- Job: spreads the pull of four screws over the ribbed nylon floor of a prosthetic socket, from inside.
- Datum: centre of the washer's underside; x to the back.
- Under it: four metal spacers, 10 mm across, at x, y = ±16 mm, level with the nylon ribs.
- Screws: M6 countersunk, 25 mm long, heads 13.44 mm across at 90°. They must reach 6 mm into a part that starts 14 mm below the datum.
- Above it: the soft inner socket, 8 mm over the datum at its lowest point. Nothing may stand up against it.
- Room: a recess of 61 x 55 mm with 14.5 mm corners.
- Load: up to 2.7 kN at each screw under the proof load.
- Sweat may reach it. Quantity: 1,500 a year.

The screw length sets the thickness: 25 mm less 14 for the spacer and 6 for the thread leaves 5 mm. That also takes a countersunk head whole, so the top stays flat, 3 mm clear of the inner socket.

The outline is 60 x 54 mm with 14 mm corners, nearly filling the recess so that as many ribs as possible share the load. The middle has a 24 mm hole; between it and a screw head 3.9 mm of metal remains, the narrowest place.

7075-T6 plate is strong enough to lead 2.7 kN a screw out to the ribs at this thickness, and anodising protects it from sweat. A flat part needs no more than laser cutting, then drilling and countersinking of the four 6.6 mm holes.

The part in OpenSCAD (millimetres):

```openscad
// Anchor washer.

$fn = 96;

ANCHOR_SQUARE = 32;
ANCHOR_SCREW = 6;
WASHER = [60, 54];
WASHER_R = 14;
WASHER_HOLE_D = 24;
WASHER_T = 5;
ANCHOR_HEAD_D = 13.44;

eps = 0.01;

module anchor_screws() {
    for (x = [-1, 1], y = [-1, 1])
        translate([x * ANCHOR_SQUARE / 2, y * ANCHOR_SQUARE / 2])
            children();
}

module washer_plan() {
    offset(r = WASHER_R)
        square([WASHER[0] - 2 * WASHER_R, WASHER[1] - 2 * WASHER_R], center = true);
}

// 90 degree countersink, open at the top of the washer
module screw_hole() {
    r = ANCHOR_SCREW / 2 + 0.3;
    head_r = ANCHOR_HEAD_D / 2;
    sink = head_r - r;

    translate([0, 0, -eps])
        cylinder(h = WASHER_T + 2 * eps, r = r);
    translate([0, 0, WASHER_T - sink])
        cylinder(h = sink + eps, r1 = r, r2 = head_r + eps);
}

module washer() {
    difference() {
        linear_extrude(WASHER_T)
            washer_plan();
        translate([0, 0, -eps])
            cylinder(h = WASHER_T + 2 * eps, d = WASHER_HOLE_D);
        anchor_screws()
            screw_hole();
    }
}

washer();
```
